- Holds one server fan so that a hand can lift it out without tools while the others run. Six per server, 600,000 a year.
- Datum: fan axis, in its inlet face. x across, y with the air, z up, in mm.
- Fan: 60 × 60 × 56, 190 g, edges rounded 0.8, hub 30 across, four 4.3 holes at x ±25, z ±25. Its plug points down and mates as it drops in.
- It stands on a floor at z −30, between guides whose faces are at x ±32.
- In front is a 1 mm steel wall, inner face y −2, top z 41.2, with a catch window 9 × 4 at x 15, z 37.
- A lid closes at z 41.8.
- Fingers must not reach the blades from the inlet side.
- Air to 35 °C; flame-retardant material. Allow 20 N to unplug.

Guard, fan seat, latch and grip can all be one moulding in PC-ABS V0, and at 600,000 a year that saves the most assembly work. Walls are 1.6 mm; draft thins the hood's to 1.0 mm at its open end, so the grade must be V0 at that thickness.

The front plate carries the guard: a 30 mm hub disc as large as the fan's own, a ring and four spokes. The open slots are 6 mm wide, too narrow for a finger. Two pegs of 4.1 mm locate the fan on one diagonal; countersunk holes on the other take rubber mounts.

A hood covers the top and sides for the first 28 mm. It is open below, where the plug goes down. At 63.5 mm wide it has 0.25 mm to each guide.

The latch is an arm above the hood, free for 17 mm from its root to the barb's near edge. That edge must give 1.1 mm to pass the wall, a strain of 3 × 1.6 × 1.1 / (2 × 17²) = 0.9%. An upright fin beside it is the grip.

A barb with a square top would lock the fan in: the arm stands 0.4 mm behind the wall and 1.2 mm below its top, with nothing to pull it back by. So the barb comes to its tip at z 37.1 and slopes from there at 45° to the arm at z 38.6, and a pull on the grip bends the arm back. The arm is 1.6 × 6 mm, of 2400 MPa, and takes 3 × 2400 × 2.05 × 1.1 / 17³ = 3.3 N to bend; on the slope, with friction of 0.3, that is a pull of 3.3 × 1.3 / 0.7 = 6 N. With 20 N for the plug it makes 26 N in all; over the fin's root, 24 mm long and thinning from 2 to 1.5 mm, that is 0.6 MPa. The shut lid, 1.8 mm above the arm, still keeps the fan in.

The part in CadQuery (millimetres):

```python
"""Fan housing. The origin lies on the fan's axis, in its inlet face."""

from math import radians, tan
import cadquery as cq

DRAFT = 0.6
COVE = 0.8
FAN = 60
FAN_HOLES = 50
FAN_WALL = 1.6
FAN_CATCH_X = 15
FAN_PEGS, FAN_MOUNTS = [[(s * FAN_HOLES / 2, s * way * FAN_HOLES / 2) for s in (-1, 1)] for way in (1, -1)]

w, inner, foot = FAN_WALL, FAN / 2 + 0.15, -FAN / 2
outer = inner + w
depth = 28
spread = depth * tan(radians(DRAFT))

# the fan's bay, open at the foot and wider towards its mouth
mouth, below = inner + spread, foot - 10
bay = (
    cq.Workplane("XZ", origin=(0, depth, 0))
    .center(0, (mouth + below) / 2)
    .rect(2 * mouth, mouth - below)
    .extrude(depth, taper=DRAFT)
    .edges(cq.selectors.BoxSelector((-outer, -1, -20), (outer, 20, outer)))
    .fillet(COVE)
)

floor = cq.Workplane("XZ").center(0, (foot + outer) / 2).rect(2 * outer, outer - foot).extrude(w)
housing = (
    cq.Workplane("ZX")
    .center((foot + outer) / 2, 0)
    .rect(outer - foot, 2 * outer)
    .extrude(depth, taper=DRAFT)
    .union(floor)
    .cut(bay)
)

# hub, ring and spokes keep fingers out
inlet = cq.Workplane("XZ").circle((FAN - 3) / 2).circle(45 / 2).extrude(w)
inlet = inlet.union(cq.Workplane("XZ").circle(42 / 2).circle(30 / 2).extrude(w))
for angle in 45, 135:
    spoke = cq.Workplane("XZ").rect(FAN, 2).extrude(w).rotate((0, 0, 0), (0, 1, 0), angle)
    inlet = inlet.cut(spoke)
housing = housing.cut(inlet)

pegs = cq.Workplane("XZ").pushPoints(FAN_PEGS).circle(4.1 / 2).extrude(-3)
peg_holes = cq.Workplane("XZ", origin=(0, -w, 0)).pushPoints(FAN_PEGS).circle(2 / 2).extrude(-3)
housing = (
    housing.union(pegs)
    .cut(peg_holes)
    .copyWorkplane(cq.Workplane("XZ", origin=(0, -w, 0)))
    .pushPoints(FAN_MOUNTS)
    .cskHole(4.2, 6, 90)
)

latch_arm = (
    cq.Workplane("XZ")
    .polyline([(-12, outer - 1), (-6, outer - 1), (-6, 34), (25, 34), (25, 40), (-12, 40)])
    .close()
    .extrude(w)
)
# the barb slopes above its tip too, so that a pull on the grip frees it
catch = (
    cq.Workplane("YZ", origin=(FAN_CATCH_X - 4, 0, 0))
    .polyline([(-w, 35.3), (-w - 1.5, 37.1), (-w, 38.6)])
    .close()
    .extrude(8)
)
grip = (
    cq.Workplane("ZX")
    .center((outer - 0.5 + 40) / 2, -9)
    .rect(40 - (outer - 0.5), 2)
    .extrude(24, taper=DRAFT)
)

result = housing.union(latch_arm).union(catch).union(grip)
```
